- This small coupling turns a servo's angle sensor with its output shaft. Any play in it becomes an error at the arm.
- Output shaft above: a D socket 4.2 mm across, flat 1.6 mm from the axis, corners 0.8 mm, 2.6 mm deep, with its mouth opened to 4.8 mm.
- Sensor shaft below: 2 mm across, flat 0.5 mm from the axis, entering the full depth.
- Both flats face the same way, and a wrong fit by half a turn must be impossible.
- The coupling goes into the socket first. The sensor shaft is then pushed in by hand.
- It carries only the sensor's friction, over 180 degrees of travel, beside greased gears.
- 100,000 a year.

Play matters here and strength hardly does, so the piece should squeeze a little on both sides. Nylon yields enough for that, and a moulding costs little at this volume.

It is a D-shaped sleeve, 2.5 mm long in the 2.6 mm socket. Flats outside and inside allow one position only. The wall is 1.06 mm both at the flats and opposite them, so it cools evenly.

The body is only 0.01 mm a side over the socket, and the hole clears the shaft by 0.05 mm. The grip comes from small round ribs, five outside and four inside, each overlapping its neighbour by 0.05 mm. They crush to fit, so neither shaft needs a close tolerance and the push stays light.

The top tapers to find the socket, and a 45° funnel at the underside guides the sensor shaft in.

The part in build123d (millimetres):

```python
"""Pot key. A D-shaped sleeve with crush ribs outside and inside, and a lead-in at each"""

from build123d import *

EDGE_R = 0.2
LEAD_IN = 0.3
CRUSH_R = 0.3
SOCKET_D = 4.2
SOCKET_FLAT = 1.6
SOCKET_R = 0.8
KEY_H, KEY_PRESS, KEY_PLAY, KEY_GRIP = 2.5, 0.01, 0.05, 0.05  # a side: body in the socket, hole round the shaft, and the ribs that grip both without backlash
POT_SHAFT = 2
POT_FLAT = 0.5


def d_outline(d, flat, corner):
    """A circle with a flat toward +x."""
    with BuildSketch() as outline:
        Circle(d / 2)
        with Locations((flat, 0)):
            Rectangle(d, d, align=(Align.MIN, Align.CENTER), mode=Mode.SUBTRACT)
        if corner:
            fillet(outline.vertices().filter_by_position(Axis.X, flat - 0.001, flat + 0.001), corner)
    return outline.sketch


outside, inside = SOCKET_D / 2 + KEY_GRIP, POT_SHAFT / 2 - KEY_GRIP
with BuildPart() as key:
    with BuildSketch():
        add(d_outline(SOCKET_D + 2 * KEY_PRESS, SOCKET_FLAT + KEY_PRESS, SOCKET_R))
        with PolarLocations(outside - CRUSH_R, 3, 100, 160, endpoint=True):
            Circle(CRUSH_R)
        with Locations((SOCKET_FLAT + KEY_GRIP - CRUSH_R, 0)), GridLocations(0, POT_SHAFT / 2, 1, 2):
            Circle(CRUSH_R)
        add(d_outline(POT_SHAFT + 2 * KEY_PLAY, POT_FLAT + KEY_PLAY, 0), mode=Mode.SUBTRACT)
        with PolarLocations(inside + CRUSH_R, 2, 125, 110, endpoint=True):
            Circle(CRUSH_R)
        with Locations((POT_FLAT - KEY_GRIP + CRUSH_R, 0)), GridLocations(0, POT_SHAFT / 2, 1, 2):
            Circle(CRUSH_R)
    extrude(amount=KEY_H)
    with BuildSketch(Plane.XZ):
        Polygon((POT_SHAFT / 2 + LEAD_IN, 0), (SOCKET_D, 0), (SOCKET_FLAT - EDGE_R, KEY_H), (0, KEY_H), (0, POT_SHAFT / 2 + LEAD_IN), align=None)
    revolve(axis=Axis.Z, mode=Mode.INTERSECT)

result = key.part
```
